A motor's rear bearing has to stay put lengthwise, because the brake's gap depends on it. Your part holds its outer ring down in the housing.

Take the pocket's floor round the bearing as z = 0. The outer ring is 40 mm across outside and 32.5 inside, and stands 0.2 proud of that floor. The pocket is 59 across. Three M3 threads lie in its floor on radius 24.5, 120° apart. The brake closes the pocket at z = 5.2, over pan heads 2.4 high. A hub 29 mm across turns in the middle at 3000 rpm, and must not be touched.

The shaft can pull the bearing out of its seat with 146 N; a spring pushes it back with 100 N, but don't count on that. The place is dry and closed, up to about 120 °C. We build 10,000 motors a year with one in each.

A flat ring does this, so it is stamped from 2 mm S355 and zinc plated.

It is 58 across, 0.5 mm clear of the pocket all round. The bore is 34: that leaves 2.5 mm round the turning hub, and the plate still overlaps the outer ring by 3 mm, its rounded corner included, without touching the inner one.

The ring stands 0.2 mm proud, so the screws, 4.5 mm outside its edge, spring the plate down over it. The bearing is then clamped whatever the small differences in its width, and the 146 N can't shift it.

Height decides the thickness. The plate's top is at 2.2 and the screw heads end at 4.6, which leaves 0.6 mm under the brake. A 3 mm plate would put the heads against it. The three holes are 3.4 mm, plain clearance for M3.

The part in OpenSCAD (millimetres):

```openscad
// Bearing retainer. Clamps the rear bearing's outer ring on its seat.
//
// z = 0 is the face that lies on the ring, 0.2 above the pocket's floor.

$fn = 96;

retainer_d = 58;
retainer_bore = 34;
retainer_t = 2;
retainer_screw_r = 24.5;
retainer_screws = 3;
m3_hole = 3.4;

linear_extrude(retainer_t)
    difference() {
        circle(d = retainer_d);
        circle(d = retainer_bore);
        for (k = [0 : retainer_screws - 1])
            rotate(360 * k / retainer_screws)
                translate([0, retainer_screw_r])
                    circle(d = m3_hole);
    }
```
